Taking z rearward from the end face of a servo motor's frame, 60 mm square, bored 54 mm and recessed at each corner, where x and y both pass 19.5 mm, for the motor's M5 mounting screws, this piece closes the frame, holds the floating rear bearing and carries the encoder. The 12 × 28 × 8 bearing starts at z = −5, with a wave spring 27.6 across and 1.8 high behind it that pushes with 105 N, while power cores 1.5 mm thick loop round it at radii of 18 to 24, as far as z = −1. The encoder stands at z = 7 on a 22 mm spigot, 2 long, with M2.5 screws 18.7 either side; its cover closes at z = 5, with M2.5 screws at (15, 25.5) and its quarter turns. M3 cap screws at (15, −25.5) and its quarter turns clamp the piece, a 2 mm pin enters at (−10.5, −27.3), and a cable hood needs two M2.5 threads in the top, at x = ±7, z = 2.4. The bearing brings 95 N across; 60,000 a year.

The bearing has to run true to the frame, and the encoder true to the bearing. A die casting in A380 gives the shape; turning from both ends makes the fits.

A 34 mm boss reaches forward to z = −5 and leaves 3 mm of wall round the bearing. Its bore is 28.014 mm, so the ring can slide as the motor warms, and its floor at 4.8 sets the spring's fitted height. Round the boss runs a pocket out to 49 mm and back to z = 3.5, which gives the power cores their room. Two ribs cross it to carry the encoder's screws.

At the back a platform, 49.8 mm across and 2 high, lifts the encoder to its seat and centres the cover. The clamping screws' heads sink 3.1 mm, so a standard 3 mm head lies below the cover's joint. The hood's threads are blind and 4.8 mm deep, which keeps water out.

CAD program (build123d, mm):

```python
"""Rear bracket."""

import functools
import math
from build123d import *

SIDE = 60
FLAT = 19.5  # from the axis to the walls of the corner recesses, which clear an M5 socket head
RECESS_R = 5
RIDGE_R = 1.5
REAR_AT = 87
COVER_SEAM = 92
SCREW_X, SCREW_Y = 15, 25.5  # cover screws lie in one ridge of each corner, tie screws in the other
DRAFT, CORE_DRAFT = 1, 2  # outside and inside of the castings
STOCK = 0.5  # machining stock
CAST_R = 0.6  # inside corners of the castings
LEAD_IN = 0.4
PLAY = 0.03  # taken off a spigot's diameter
DOWEL = (-10.5, -27.3)
DOWEL_D = 2
REAR_BEARING = (12, 28, 8, 17.1)  # 6001
REAR_BEARING_AT = 82
REAR_PLAY = 0.014
SEAT_LEAD_IN = 0.8
WAVE_H = 1.8
TIE_HOLE = 3.3
TIE_HEAD_HOLE, TIE_HEAD_DEPTH = 5.8, 3.1
CORE_D = 54
BAND_L = COVER_SEAM - REAR_AT
REAR_SPIGOT_L, REAR_BOSS_D, REAR_BORE = 2, 34, 22
REAR_POCKET_D, REAR_POCKET_FLOOR, REAR_PAD_Z = 49, 3.5, 0.5
PLATFORM_D, PLATFORM_H = 49.8, 2  # centres the cover and carries the encoder
MOUNT_X = 18.7
SMALL_SCREW_D = 2.5
HOOD_AT = 92.3
HOOD_SCREW_X = 2.9
HOOD_SCREW_Y = 7
HOOD_THREAD_L, HOOD_DRILL_L = 4.8, 5.6
PITCH = {2: 0.4, 2.5: 0.45, 3: 0.5}
HIGH = (Align.CENTER, Align.CENTER, Align.MAX)


def lean(height, angle):
    return height * math.tan(math.radians(angle))


def tap_drill(thread):
    return thread - PITCH[thread]


def pinwheel(x, y):
    return [(x, y), (-y, x), (-x, -y), (y, -x)]


COVER_SCREWS = pinwheel(SCREW_X, SCREW_Y)
TIE_SCREWS = pinwheel(-SCREW_X, SCREW_Y)
MOUNTS = [(-MOUNT_X, 0), (MOUNT_X, 0)]
HOOD_SCREWS = [(HOOD_SCREW_X, side * HOOD_SCREW_Y) for side in (-1, 1)]
HOOD_SCREW_Z = HOOD_AT - HOOD_SCREW_X - REAR_AT  # in the rear bracket


def level(z):
    return Plane.XY.offset(z)


def half_section(points):
    """A closed outline of (radius, z) points, to be revolved about z; a third number rounds that corner."""
    with BuildSketch(Plane.XZ) as section:
        Polygon(*[p[:2] for p in points], align=None)
        for r, z, corner in (p for p in points if len(p) > 2):
            fillet(section.vertices().sort_by_distance((r, z, 0))[0], corner)
    return section.sketch


def body_outline(inset=0.0, ridge=RIDGE_R):
    """The body's section: a square with a recess in each corner."""
    side, flats = SIDE - 2 * inset, 2 * (FLAT - inset)
    with BuildSketch() as outline:
        Rectangle(side, flats)
        Rectangle(flats, side)
        corners = outline.vertices().group_by(lambda v: round(math.hypot(v.X, v.Y), 3))
        fillet(corners[0], RECESS_R + inset / 2)
        fillet([v for v in outline.vertices() if max(abs(v.X), abs(v.Y)) > side / 2 - 0.01 and min(abs(v.X), abs(v.Y)) > flats / 2 - 0.01], ridge)
    return outline.sketch


REAR_SEAT_D = REAR_BEARING[1] + REAR_PLAY
REAR_BOSS_END = REAR_BEARING_AT - REAR_AT
REAR_FLOOR = REAR_BOSS_END + REAR_BEARING[2] + WAVE_H
REAR_TOP = BAND_L + PLATFORM_H


@functools.cache
def cast_rear_bracket():
    parting, end, top = -STOCK, REAR_BOSS_END - STOCK, REAR_TOP + STOCK
    spigot, boss, wall, bore = CORE_D / 2 + STOCK, REAR_BOSS_D / 2, REAR_POCKET_D / 2, REAR_BEARING[1] / 2 - 0.3
    platform, depth = PLATFORM_D / 2 + STOCK, REAR_POCKET_FLOOR + REAR_SPIGOT_L
    with BuildPart() as casting:
        extrude(level(parting) * body_outline(), amount=BAND_L + 2 * STOCK, taper=DRAFT)
        revolve(half_section([(0, end), (boss - lean(-REAR_SPIGOT_L - end, 3), end), (boss, -REAR_SPIGOT_L), (spigot - 0.1, -REAR_SPIGOT_L), (spigot, parting, CAST_R), (spigot + 1, parting), (spigot + 1, BAND_L + STOCK),
                              (platform, BAND_L + STOCK, CAST_R), (platform - 0.15, top), (0, top)]), Axis.Z)
        with BuildPart(mode=Mode.SUBTRACT):  # room for the power cores
            revolve(half_section([(boss, -REAR_SPIGOT_L), (boss + lean(depth, 3), REAR_POCKET_FLOOR, 1), (wall - lean(depth, 3), REAR_POCKET_FLOOR, 1), (wall, -REAR_SPIGOT_L)]), Axis.Z)
        with BuildSketch(level(REAR_POCKET_FLOOR)):  # ribs for the encoder's screws
            with PolarLocations((boss + wall) / 2, 2):
                Rectangle(wall - boss + 2, 6.4)
        extrude(amount=REAR_PAD_Z - REAR_POCKET_FLOOR, taper=3)
        revolve(half_section([(0, end), (bore, end), (bore - lean(REAR_FLOOR - end, CORE_DRAFT), REAR_FLOOR - STOCK, CAST_R), (REAR_BORE / 2 - 0.3, REAR_FLOOR - STOCK), (REAR_BORE / 2 - STOCK, top), (0, top)]), Axis.Z, mode=Mode.SUBTRACT)
    return casting.part


REAR_SPIGOT = [((CORE_D - PLAY) / 2 - LEAD_IN, -REAR_SPIGOT_L), ((CORE_D - PLAY) / 2, LEAD_IN - REAR_SPIGOT_L), ((CORE_D - PLAY) / 2, 0), (SIDE * 0.61, 0)]
REAR_SEAT = [(REAR_SEAT_D / 2 + SEAT_LEAD_IN, REAR_BOSS_END), (REAR_SEAT_D / 2, REAR_BOSS_END + SEAT_LEAD_IN), (REAR_SEAT_D / 2, REAR_FLOOR), (REAR_BORE / 2, REAR_FLOOR), (REAR_BORE / 2, REAR_TOP + 1)]
REAR_FACE = [(REAR_BORE / 2, REAR_TOP), (PLATFORM_D / 2 - LEAD_IN, REAR_TOP), (PLATFORM_D / 2, REAR_TOP - LEAD_IN), (PLATFORM_D / 2, BAND_L), (SIDE * 0.61, BAND_L)]

with BuildPart() as bracket:
    add(cast_rear_bracket())
    revolve(half_section([*REAR_SPIGOT, (REAR_SPIGOT[-1][0], REAR_BOSS_END), (REAR_SPIGOT[0][0], REAR_BOSS_END)]), Axis.Z, mode=Mode.SUBTRACT)
    with Locations((0, 0, REAR_BOSS_END)):
        Cylinder(REAR_BOSS_D, 1, align=HIGH, mode=Mode.SUBTRACT)
    revolve(half_section([(0, REAR_BOSS_END), *REAR_SEAT, (0, REAR_TOP + 1)]), Axis.Z, mode=Mode.SUBTRACT)
    revolve(half_section([*REAR_FACE, (REAR_FACE[-1][0], REAR_TOP + 1), (REAR_BORE / 2, REAR_TOP + 1)]), Axis.Z, mode=Mode.SUBTRACT)
    with Locations(*[(x, y, BAND_L) for x, y in TIE_SCREWS]):
        CounterBoreHole(TIE_HOLE / 2, TIE_HEAD_HOLE / 2, TIE_HEAD_DEPTH)
    with Locations(*COVER_SCREWS, *MOUNTS):
        Hole(SMALL_SCREW_D / 2)
    with Locations(DOWEL):
        Hole(DOWEL_D / 2)
    with Locations(*[Location((y, SIDE / 2, HOOD_SCREW_Z), (-90, 0, 0)) for _, y in HOOD_SCREWS]):
        Hole(SMALL_SCREW_D / 2, HOOD_THREAD_L)
        Hole(tap_drill(SMALL_SCREW_D) / 2, HOOD_DRILL_L)

result = bracket.part
```
